The button panel of a pool cleaner is a sealed housing, open at the back until its circuit board is in. This part closes it for good. Heights are from the panel's front face, positions from the button's axis.

- The polycarbonate housing ends 11 mm behind the front face. Its outline is 43.5 mm long, 72 mm wide at the front edge (21.5 mm ahead of the button) and 88 mm at the rear. Its wall is just under 2 mm.
- The board's rear face is at 8.6 mm. The button's switch sits on the axis and must not bend the board when pressed. Two screws hold the board to the housing, 12 mm behind the axis and 16 mm to each side, with its front face at 7 mm. The underside of the button's seat is at 3.75 mm, and the button has 0.25 mm of play over the switch.
- A 3.6 mm round lead leaves rearward, 8 mm ahead of the axis, and must be watertight.
- Pool water at 3 m depth, 0.3 bar.
- Yearly need: 200,000.

A permanent watertight joint to a polycarbonate housing points to a weld, so the back is injection moulded in polycarbonate too. Its plate follows the housing's outline, 0.1 mm inside it. A tongue 1.2 mm thick and 1.2 mm high stands just within the housing's wall and locates the plate for welding.

At 3 m the water presses with 0.03 MPa over a span of about 39.5 mm. A plate of 1.8 mm then sees 0.03 x 39.5² / 8 over 1.8² / 6, about 11 MPa, which polycarbonate bears easily.

A 4 mm post rises on the button's axis and stops 0.1 mm short of the board, so a pressed switch has something firm behind it. At 3 m, though, the plate bows inward. With a stiffness of 2,300 x 1.8³ / (12 x (1 - 0.37²)), about 1,300 N mm, it bows by 0.0098 x 0.03 x 39.5⁴ / 1,300, about 0.55 mm, if its edge can turn, and still by 0.14 mm if its edge is held stiff. As the board is held only by its two screws, the post closes its gap and pushes board and switch toward the button, and the water may work the switch. Before this part is made, the housing's designer must therefore add four 3 mm pegs under the button's seat, 10 mm from the axis and 3.25 mm long, so that they meet the board's front. Front and back then prop each other through pegs, board and post, and the switch keeps its distance from the button's seat. The post carries some 25 N, only 2 MPa. The pegs don't keep the water off the button itself, though, which is soft silicone. On its top, 14.4 mm across inside the rim, 0.03 MPa makes about 5 N, and once the play is used up, as much as 2 N of that can reach the switch. The switch must therefore need clearly more than 2 N, and be tried under the button at 3 m. The lead passes a bore 8 mm long, through the plate and a collar that stands 6.2 mm behind it, and potting compound seals it there. In a bore of 3.8 mm throughout, the compound would find a gap of only 0.1 mm, and none where the lead lies against the wall, so it couldn't be relied on to fill the bore and keep the water out. The bore is therefore widened to 5.6 mm over the first 6 mm from its mouth. That leaves about 1 mm for the compound all round and 1 mm of collar wall, and the last 2 mm, still 3.8 mm wide, centre the lead and hold the compound back.

The part in CadQuery (millimetres):

```python
"""Panel back."""

import cadquery as cq

DRAFT = 0.7
PANEL_PLAN, PANEL_DEPTH, PANEL_WALL = [(36, -21.5, 7), (44, 22, 4)], 11, 2
PANEL_BOARD_Z = -7
BOARD_T = 1.6
LEAD_D = 3.6
LEAD_AT = (0, -8)


def prism(z0, z1, inset):
    """The panel's plan, drawn inward by inset, from z0 to z1."""
    (x0, y0, r0), (x1, y1, r1) = PANEL_PLAN
    return (
        cq.Workplane("XY", origin=(0, 0, z0))
        .polyline([(x0, y0), (x1, y1), (-x1, y1), (-x0, y0)])
        .close()
        .offset2D(-inset)
        .extrude(z1 - z0)
        .edges("|Z and <Y")
        .fillet(r0 - inset)
        .edges("|Z and >Y")
        .fillet(r1 - inset)
    )


def boss(d, tip, root, at, draft=DRAFT):
    """Round, of diameter d at the tip, and wider by the draft toward the root."""
    return cq.Workplane("XY", origin=(*at, tip)).circle(d / 2).extrude(root - tip, taper=-draft)


back = prism(-PANEL_DEPTH - 1.8, -PANEL_DEPTH, 0.1)

# tongue of the weld
tongue = prism(-PANEL_DEPTH, -PANEL_DEPTH + 1.2, PANEL_WALL).cut(
    prism(-PANEL_DEPTH, 0, PANEL_WALL + 1.2)
)
back = back.union(tongue)

# backs the board under the switch
back = back.union(
    cq.Workplane("XY", origin=(0, 0, -PANEL_DEPTH))
    .circle(4 / 2)
    .extrude(PANEL_BOARD_Z - BOARD_T - 0.1 + PANEL_DEPTH)
)

back = back.union(boss(LEAD_D + 4, -PANEL_DEPTH - 8, -PANEL_DEPTH - 1, LEAD_AT))
# the lead is potted in here
back = back.cut(boss(LEAD_D + 2, -PANEL_DEPTH - 8, -PANEL_DEPTH - 2, LEAD_AT, -DRAFT))
# centres the lead, and holds the compound back
back = back.cut(boss(LEAD_D + 0.2, -PANEL_DEPTH - 2, -PANEL_DEPTH, LEAD_AT))

result = back
```
